On a welding robot's turret, this part holds a battery case and, sheltered behind it, a small enclosure with a circuit board, about 0.3 kg together. From the waist axis and the turret's pad, two M6 threads lie 72 mm ahead, 101 and 124 mm to the left; the 82 × 74 mm battery case faces rearward 34 mm behind the axis, centred 94 mm left and 109 mm up, with two M3 screws and a cable collar, while the 76 × 46 mm enclosure hangs by one M4 screw 101 mm left and 23 mm behind. The waist motor's plugs stand out towards it 52 mm left of the axis, cables to the next motor pass forward beside the mounting screws, hands will lean on it, and 1,000 are needed a year.

Plugs fill the space beside the motor, so the bracket has to bridge them. I fold one strip of 4 mm S355, 84 mm wide, with three bends: a foot on the pad, a leg 154 mm high, a roof, and a short wall that hangs down at the rear. The battery case goes on the wall's outside, and the enclosure tucks in under the roof.

Below 99 mm the leg and foot are cut back to 45 mm wide. Cables to the next motor go through that gap.

The weight is slight, and the thickness comes from handling and threads: 4 mm gives an M3 screw eight turns, so no nuts are needed behind the battery case. A 15 mm hole passes its cable collar to the enclosure.

The enclosure's screw hole lies less than 1 mm from the rear bend, where a hole cut in the flat would distort. It is drilled after bending. The piece is tumbled and painted.

CAD program (build123d, mm):

```python
"""Battery bracket. x runs to the right and y ahead from the waist axis; z runs up from the robot's floor, so the turret's pad is at z = 362."""

import math
from build123d import *

CLEAR = {3: 3.4, 4: 4.5, 5: 5.5, 6: 6.6, 8: 9, 10: 11}
PLATE = 4
TURRET_PAD = 362
BRACKET_SCREWS = [(-124, 72), (-101, 72)]
SIDES = {"+X": (1, 0, 0), "-X": (-1, 0, 0), "+Y": (0, 1, 0), "-Y": (0, -1, 0), "+Z": (0, 0, 1), "-Z": (0, 0, -1)}


def across(axis, level):
    """The sketch plane square to an axis. Its coordinates are (y, z), (x, z) or (x, y)."""
    return {"X": Plane.YZ.offset(level), "Y": Plane.XZ.offset(-level), "Z": Plane.XY.offset(level)}[axis[-1]]


def spot(side, at, level):
    """A place on a face, with its z pointing out of that side."""
    plane = across(side, level)
    return Plane(plane.from_local_coords(at), plane.x_dir, SIDES[side]).location


def rect(u0, u1, v0, v1, radius=0):
    return [(u0, v0, radius), (u1, v0, radius), (u1, v1, radius), (u0, v1, radius)]


def outline(corners):
    """The face inside corners (u, v) or (u, v, radius)."""
    points, edges, ends = [Vector(*c[:2]) for c in corners], [], []
    for k, (here, corner) in enumerate(zip(points, corners)):
        back, on = (points[k - 1] - here).normalized(), (points[(k + 1) % len(points)] - here).normalized()
        radius, half = (corner[2] if len(corner) > 2 else 0), math.radians(back.get_angle(on)) / 2
        leg = radius / math.tan(half)
        ends.append((here + back * leg, here + (back + on).normalized() * (radius / math.sin(half) - radius) if radius else None, here + on * leg))
    for (start, middle, end), (after, _, _) in zip(ends, ends[1:] + ends[:1]):
        if middle is not None:
            edges.append(Edge.make_three_point_arc(start, middle, end))
        if (after - end).length > 1e-6:
            edges.append(Edge.make_line(end, after))
    return Face(Wire(edges))


def prism(axis, corners, start, end):
    return Solid.extrude(across(axis, start) * outline(corners), Vector(SIDES["+" + axis[-1]]) * (end - start))


def rod(axis, d, start, end, at=(0, 0)):
    return Solid.make_cylinder(d / 2, abs(end - start), Plane(spot("+" + axis[-1], at, min(start, end))))


def folded(axis, line, thick, start, end):
    """Bent sheet, seen along its bends: the metal lies left of the line, and the inside radius is one thickness."""
    points, near, far = [Vector(*p) for p in line], [], []
    ways = [(b - a).normalized() for a, b in zip(points, points[1:])]
    for here, a, b in zip(points, ways[:1] + ways, ways + ways[-1:]):
        to, turn = here + Vector(-a.Y - b.Y, a.X + b.X) * (thick / (1 + a.dot(b))), round(a.cross(b).Z, 6)
        near.append((here.X, here.Y, turn and thick * (2 if turn > 0 else 1)))
        far.append((to.X, to.Y, turn and thick * (1 if turn > 0 else 2)))
    return prism(axis, near + far[::-1], start, end)


def pierce(axis, d, points, start, end):
    add([rod(axis, d, start, end, at) for at in points], mode=Mode.SUBTRACT)


BRACKET_X = (-136, -52)
BRACKET_Y = (-34, 56)
BRACKET_TOP = 516
BATTERY_AT = (-94, 471)
CASE_HOLES = [(-35.5, -18), (35.5, 18)]
CASE_COLLAR = (-26, 18)
*BATTERY_SCREWS, BATTERY_LEAD = [(BATTERY_AT[0] + u, BATTERY_AT[1] + v) for u, v in [*CASE_HOLES, CASE_COLLAR]]
BOX_SCREW = (-101, -23)

(x0, x1), (y0, y1) = BRACKET_X, BRACKET_Y
with BuildPart() as bracket:
    add(folded("X", [(y1 + 26, TURRET_PAD + PLATE), (y1, TURRET_PAD + PLATE), (y1, BRACKET_TOP), (y0, BRACKET_TOP), (y0, 430)], PLATE, x0, x1))
    add(prism("Y", rect(-91, 0, 300, 461, 8), 0, 100), mode=Mode.SUBTRACT)
    pierce("Z", CLEAR[6], BRACKET_SCREWS, TURRET_PAD, TURRET_PAD + PLATE)
    pierce("Y", 3, BATTERY_SCREWS, y0, y0 + PLATE)
    pierce("Y", 15, [BATTERY_LEAD], y0, y0 + PLATE)
    pierce("Z", CLEAR[4], [BOX_SCREW], BRACKET_TOP - PLATE, BRACKET_TOP)

result = bracket.part
```
